Every slot of a motor's stator holds the sides of two coils, which may belong to different phases of a 400 V supply. After winding, one piece per slot must keep the wires from coming out into the rotor's space and keep the two coils apart, end turns included.

- Slot, by radius from the motor's axis: opening 2.4 mm wide at 23.9 mm. With its paper lining it is 6.2 mm wide inside at 25.1 mm and widens outward to a lined floor at 36.95 mm.
- Gap between the two coils: 0.7 mm at most.
- The coils are 62 mm long over their end turns; a ring of leads begins 30.7 mm from the middle at one end.
- The piece goes in lengthwise. Varnish follows.
- Copper reaches 155 °C.

Quantity: 48,000 a year, twelve to a motor.

Two jobs in one slot suggest a T: the head shuts the opening and the web parts the coils. The section is the same all along, so it is sawn from a pultruded glass-fibre profile. That insulates, and has its fibres lengthwise, which keeps a thin web stiff while it is pushed in. Whether it stands the heat is up to the resin: common polyester profiles soften well below 155 °C, so the order must name an epoxy profile of thermal class 155 or higher.

The head is 6 mm wide and 0.8 mm thick. It slides with 0.1 mm to spare at each side of the lined slot, and can't fall through a 2.4 mm opening.

The web is 0.6 mm thick, to fit the 0.7 mm gap. It reaches to 36.85 mm, 0.1 mm short of the lining on the floor, so no wire can cross beneath it.

The length is 61 mm. That parts the end turns to within 0.5 mm of their tips and stays 0.2 mm clear of the ring of leads. The varnish fixes it.

CAD program (CadQuery, mm):

```python
"""Slot wedge. Its head closes the slot, and its web parts the two phases in it, end turns and all.

X is the radius from the motor's axis; z = 0 is one end of the wedge, 30.5 mm from the middle of the coils.
"""

import cadquery as cq

STACK = 45
STATOR_BORE = 46
SLOT_FLOOR = 37.2
LINER = 0.25
OVERHANG = 3
END_TURN = 5.5
SEPARATOR = 0.6


def both_sides(half):
    """Corners on one side of X, and their mirror image."""
    return [*half, *[(x, -y) for x, y in reversed(half)]]


TIP_R = STATOR_BORE / 2 + 1.8
COIL_END = STACK / 2 + OVERHANG + END_TURN
WEDGE = 2 * COIL_END - 1
WEDGE_SECTION = both_sides([
    (TIP_R + 0.3, 3),
    (TIP_R + 1.1, 3),
    (TIP_R + 1.1, SEPARATOR / 2),
    (SLOT_FLOOR - LINER - 0.1, SEPARATOR / 2),
])

result = cq.Workplane("XY").polyline(WEDGE_SECTION).close().extrude(WEDGE)
```
